Inside the mouth of a drone's arm, a carbon tube of 23 mm bore, lies a mated three-pole plug of 17 by 7.6 mm with two cut corners. It has to stay in the middle and not rattle while the rotor shakes the arm at about 55 Hz, yet a fitter must be able to pull it out by its leads to change a motor. Design the piece that fills the space between plug and tube. It carries nothing but the plug's few grams, and 14 mm of the plug's rear half is available to grip. Twelve are needed a year.

The plug weighs only grams, so the piece needs to be soft and slightly too big, not strong. I cut it by laser from 8 mm foam sheet, which needs no mould.

The disc is 23.6 mm across for a 23 mm bore. The opening is 16.4 by 7 mm for a plug of 17 by 7.6 mm. Each fit is therefore squeezed by 0.6 mm, enough to stop rattling while the whole still slides out by hand.

The opening repeats the plug's two cut corners, so the foam touches it all round. Its corners are rounded to 0.5 mm so that they don't start a tear. The thinnest foam, at the plug's square corners, is about 3 mm. A thickness of 8 mm covers a little over half of the 14 mm available.

CAD program (OpenSCAD, mm):

```openscad
// Plug bung. Keeps the mated phase plugs from rattling in the arm.

$fn = 96;

EDGE = 0.5;
ARM_D = 25;
TUBE_WALL = 1;
MR60_W = 17;
MR60_H = 7.6;
BUNG_T = 8;
BUNG_SQUEEZE = 0.6;

// A plug's section, whose two cut corners let it go in one way only.
module keyed_section(width, height) {
    cut = height / 4;
    polygon([
        [width / 2, -height / 2],
        [width / 2, height / 2],
        [-width / 2 + cut, height / 2],
        [-width / 2, height / 2 - cut],
        [-width / 2, -height / 2 + cut],
        [-width / 2 + cut, -height / 2]
    ]);
}

module plug_bung_outline() {
    difference() {
        circle(d = ARM_D - 2 * TUBE_WALL + BUNG_SQUEEZE);
        offset(r = EDGE) offset(delta = -EDGE)
            keyed_section(MR60_W - BUNG_SQUEEZE, MR60_H - BUNG_SQUEEZE);
    }
}

linear_extrude(BUNG_T) plug_bung_outline();
```
